This shaft turns two racks' push into a valve's quarter turn; 3,000 a year. Heights are from the cylinder's centre.

- Racks: module 2, 20 degrees, pitch lines 18 mm either side, 39 mm wide, centred; up to 5.3 kN each, 191 Nm together.
- Lower bush: bore 41.2, from −57.3 to −52; above it a 41.4 seal bore, for a 37 × 2.4 O-ring. Below it the housing is bored 45, down to the valve's pad at −60.
- Upper bush: bore 20.14, from 38.1 to 52.8; above it a 20.2 seal bore up to the housing's top at 60, for a 17 × 1.8 O-ring.
- Stop cam: 12 mm thick, underside at 26, with a 21.1 mm square hole whose corners have 3 mm radius. It takes the full torque.
- Valve stem: 17 mm square, from below, up to −42.
- Two 1 mm washers on the housing's top, and a circlip over them, carry the shaft.
- Switch shaft: a 3.9 mm tongue, reaching down to 76.5; the shaft's top must be at 80.

Air at 8 bar surrounds the middle. The shaft has to go in from below, through the bushes.

Going in from below sets the order of diameters: each step must pass the bore under it. Eighteen teeth avoid undercut, and their 40 mm tip circle clears the 41.2 mm lower bush. Above come a 25.8 mm seat for the cam and a 20 mm upper journal.

The cam's square is 21 mm with its corners turned off to 25.8 mm, so they clear the rounded corners of the hole. At 191 Nm it sees 191,000 / (0.208 × 21³) = 99 MPa of shear. That calls for steel: C45, turned from bar, hobbed, broached for the stem's socket, hardened and nickel plated.

Below the teeth a neck 30 mm across lets the hob run out. The socket is 17.05 mm square and 19 mm deep, with a drilled relief beyond for the broach. A flange of 44.4 mm closes the foot. Each journal has an O-ring groove beyond its bush, and the top one also a circlip groove at 62 mm. The top slot is 4 mm wide and deep, over an M6 thread.

The model, in CadQuery:

```python
"""Pinion."""

import cadquery as cq
from math import atan2, cos, pi, radians, sin, sqrt, tan

PITCH = {2.5: 0.45, 3: 0.5, 4: 0.7, 5: 0.8, 6: 1, 8: 1.25, 10: 1.5}
STEM_SQUARE = 17
MODULE = 2
TEETH = 18
FACE_HALF = 20
TOOTH_TURN = 90 / TEETH  # a quarter pitch: two teeth of each rack share the load at either stop
PITCH_R = MODULE * TEETH / 2
PINION_FOOT, PINION_TOP, SOCKET_DEEP, DRIVE_SLOT = -59.5, 80, 19, 4  # ISO 5211 square 17 below, VDI/VDE 3845 slot above
LOW_R = 20.5
LOW_BUSH = (-57.5, -52)
LOW_GROOVE = (-50.5, -47.3, 18.75)
HIGH_R = 10
HIGH_GROOVE = (55, 57.5, 8.6)
PINION_PLAY = 0.02
PINION_FOOT_R, NECK, CAM_SEAT_R = 22.2, (-37, -FACE_HALF, 15), 12.9  # the neck lets the hob run out
CLIP_GROOVE = (62, 63.3, 9.5)  # DIN 471, 20 x 1.2
CAM_T = 12
CAM_SQUARE = 21
CAM_Z = 26


def lathe(profile):
    """Revolves (along, radius) points about the Z axis."""
    points = [(radius, along) for along, radius in profile]
    return cq.Workplane("XZ").polyline(points).close().revolve(360, (0, 0), (0, 1))


def groove(start, end, floor, rim):
    return [(start, rim), (start, floor), (end, floor), (end, rim)]


def drilled(d, depth):
    """A drill's cut, down from the origin."""
    return lathe([(0, 0), (0, d / 2), (-depth, d / 2), (-depth - d / 2 * tan(radians(20)), 0)])


def tap_drill(d):
    return round(d - PITCH[d] + 0.001, 1)


def tapped(d, depth):
    return cq.Workplane("XY").circle(d / 2).extrude(-depth).union(drilled(tap_drill(d), depth + 2 * PITCH[d]))


def gear_outline():
    base, root, tip = PITCH_R * cos(radians(20)), PITCH_R - 1.25 * MODULE, PITCH_R + MODULE
    involute = lambda r: sqrt((r / base) ** 2 - 1) - atan2(sqrt(r * r - base * base), base)
    half = lambda r: pi / 2 / TEETH + involute(PITCH_R) - involute(max(r, base))
    radii = [base + (tip - base) * (k / 5) ** 1.5 for k in range(6)]
    at = lambda r, angle: (r * cos(angle), r * sin(angle))
    gear = cq.Workplane("XY").moveTo(*at(root, radians(90 + TOOTH_TURN) - half(root)))
    for k in range(TEETH):
        mid = radians(90 + TOOTH_TURN) + 2 * pi * k / TEETH
        gear = (
            gear.lineTo(*at(base, mid - half(base)))
            .spline([at(r, mid - half(r)) for r in radii[1:]], includeCurrent=True)
            .threePointArc(at(tip, mid), at(tip, mid + half(tip)))
            .spline([at(r, mid + half(r)) for r in radii[-2::-1]], includeCurrent=True)
            .lineTo(*at(root, mid + half(root)))
            .threePointArc(at(root, mid + pi / TEETH), at(root, mid + 2 * pi / TEETH - half(root)))
        )
    return gear.close()


low, high, shoulder = LOW_R - PINION_PLAY, HIGH_R - PINION_PLAY, CAM_Z + CAM_T - 0.2
pinion = lathe([
    (PINION_FOOT, 0), (PINION_FOOT, PINION_FOOT_R), (LOW_BUSH[0], PINION_FOOT_R), (LOW_BUSH[0], low),
    *groove(*LOW_GROOVE, low), (NECK[0], low), (NECK[0], NECK[2]), (FACE_HALF, NECK[2]),
    (FACE_HALF, CAM_SEAT_R), (shoulder, CAM_SEAT_R), (shoulder, high), *groove(*HIGH_GROOVE, high),
    *groove(*CLIP_GROOVE, high), (PINION_TOP - 1, high), (PINION_TOP, high - 1), (PINION_TOP, 0),
])
pinion = pinion.union(gear_outline().extrude(FACE_HALF, both=True))

cam_flats = (
    cq.Workplane("XY", origin=(0, 0, CAM_Z))
    .polarArray(CAM_SQUARE - 0.03, 0, 360, 4)
    .box(CAM_SQUARE, CAM_SQUARE, CAM_T, centered=(True, True, False))
)
drive_slot = cq.Workplane("XY", origin=(0, 0, PINION_TOP - DRIVE_SLOT)).box(
    3 * HIGH_R, DRIVE_SLOT, DRIVE_SLOT, centered=(True, True, False)
)
socket = cq.Workplane("XY", origin=(0, 0, PINION_FOOT)).box(
    STEM_SQUARE + 0.05, STEM_SQUARE + 0.05, SOCKET_DEEP, centered=(True, True, False)
)
socket_drill = (
    drilled(STEM_SQUARE + 0.5, SOCKET_DEEP + 4)
    .rotate((0, 0, 0), (1, 0, 0), 180)
    .translate((0, 0, PINION_FOOT))
)

result = (
    pinion.cut(cam_flats)
    .cut(drive_slot)
    .cut(tapped(6, 12).translate((0, 0, PINION_TOP)))
    .cut(socket)
    .cut(socket_drill)
)
```
